Modules share one 24 V battery bus. If a module's output fails short, the battery would feed the fault, so the module needs its own protection in the positive line.

- 104 A DC continuous, 116 A with ripple; up to 29 V.
- Two upright copper bars, 2 mm thick, bring and take the current on the circuit board. Lengthwise their ends are 8 mm apart; sideways their facing surfaces are 3.7 mm apart.
- Each bar is soldered through a 12 mm wide leg. The legs' centres are 22 mm apart lengthwise.
- Height above the board: up to 34 mm.
- One in each module, 30,000 a year.

At 104 A every joint makes heat, so I want a fuse soldered right beside the bars, with no clips. I buy a 150 A, 32 V DC type with solder blades; 150 / 116 leaves a factor of 1.29 over the current with ripple.

The blades run in the corridor between the bars. They are 1.2 mm thick, which leaves 1.25 mm to the bar on each side. Their legs are 22 mm apart, so each stands next to a bar's leg and the current crosses only that short gap in the board's copper.

The body, 10 mm wide, is broader than the corridor. It therefore sits between the bars' ends, where its 7 mm length fits the 8 mm gap. It is 16 mm high. The blades are 10 mm wide: 116 / 12 = 9.7 A/mm², which I accept over so short a length.

CAD program (CadQuery, mm):

```python
"""Output fuse."""

import cadquery as cq

LEAD_L = 2.8
FUSE_Y, FUSE_BLADE = 11, (1.2, 10)


def make_output_fuse():
    thick, wide = FUSE_BLADE
    blade = cq.Workplane("XY").box(thick, 2 * FUSE_Y + wide, wide, centered=(True, True, False))
    leads = (
        cq.Workplane("XY")
        .pushPoints([(0, -FUSE_Y), (0, FUSE_Y)])
        .rect(thick, wide)
        .extrude(-LEAD_L)
    )
    return (
        cq.Workplane("XY")
        .box(10, 7, 16, centered=(True, True, False))
        .union(blade)
        .union(leads)
    )


result = make_output_fuse()
```
